- Top of a cart's control box, through which all power and signal cables enter.
- The box below is a bent channel, 700 mm wide outside and 300 deep, of 2 mm sheet. Its back corners have a 4 mm outside radius. The front edge meets a flat flange.
- Six M50 cable glands, with lock nuts 60 across flats inside.
- Hands and spanners come from above through two hatches in the deck. Each is 160 deep and 320 wide, centred 205 from the box's back and 190 either side of its middle. Ledges take 25 at each end of the width.
- The finished box must reach IP54. It carries only the cables' weight.
- 40 a year.

To keep splashes out, the roof is welded to the box all round, so it has no screws or gasket of its own. It is a flat, laser-cut sheet of DC01, 700 x 300 x 2 mm, which matches the walls and welds to them without burning through. Its two back corners follow the channel's 4 mm radius; the front ones stay square against the flange.

The hatches decide where the glands go. Six holes of 50.5 mm stand in one row, 160 mm from the back, at 110, 200 and 290 mm either side of the middle. Every gland then lies inside a hatch opening, clear of the ledges. The 90 mm pitch leaves about 20 mm between the corners of neighbouring lock nuts.

The sheet is left flat round the holes, since the glands' own rings seal on it.

CAD program (build123d, mm):

```python
"""Box roof."""

from typing import NamedTuple
from build123d import *

class Folded(NamedTuple):
    """A strip bent along its width. path is its middle line in x and z; the leg at z = thickness / 2 stays flat."""

    path: list
    width: float
    thickness: float
    radius: float


DECK_L = 5000
OVERHANG = 10
END_X = DECK_L / 2 - OVERHANG
LANE_Z = 585
BATTERY_LANE = (-200, LANE_Z)
BOX_W = 700
BOX_H = 336
BOX_D = 300
BOX_T = 2
BOX_SIDE = BOX_W / 2 - BOX_T / 2
BOX = Folded([(-BOX_SIDE, BOX_D), (-BOX_SIDE, BOX_T / 2), (BOX_SIDE, BOX_T / 2), (BOX_SIDE, BOX_D)], BOX_H, BOX_T, 2)
BOX_X = END_X - BOX_D
PLATE = (670, 316, 10)
PLATE_X = BOX_X + BOX_T + PLATE[2]
GLAND_X, GLAND_D = PLATE_X + 148, 50
MOTOR_GLANDS, BATTERY_GLAND, PUMP_GLAND, STEER_GLAND, SIGNAL_GLAND = (-290, 200), BATTERY_LANE[0], -110, 110, 290
GLANDS = (BATTERY_GLAND, *MOTOR_GLANDS, PUMP_GLAND, STEER_GLAND, SIGNAL_GLAND)
thread_d = GLAND_D
holes = [(-y, GLAND_X - BOX_X) for y in GLANDS]

with BuildPart() as part:
    with BuildSketch() as outline:
        Rectangle(BOX_W, BOX_D, align=(Align.CENTER, Align.MIN))
        fillet(outline.vertices().group_by(Axis.Y)[0], BOX.radius + BOX_T)
        with Locations(*holes):
            Circle(thread_d / 2 + 0.25, mode=Mode.SUBTRACT)
    extrude(amount=BOX_T)

result = part.part
```
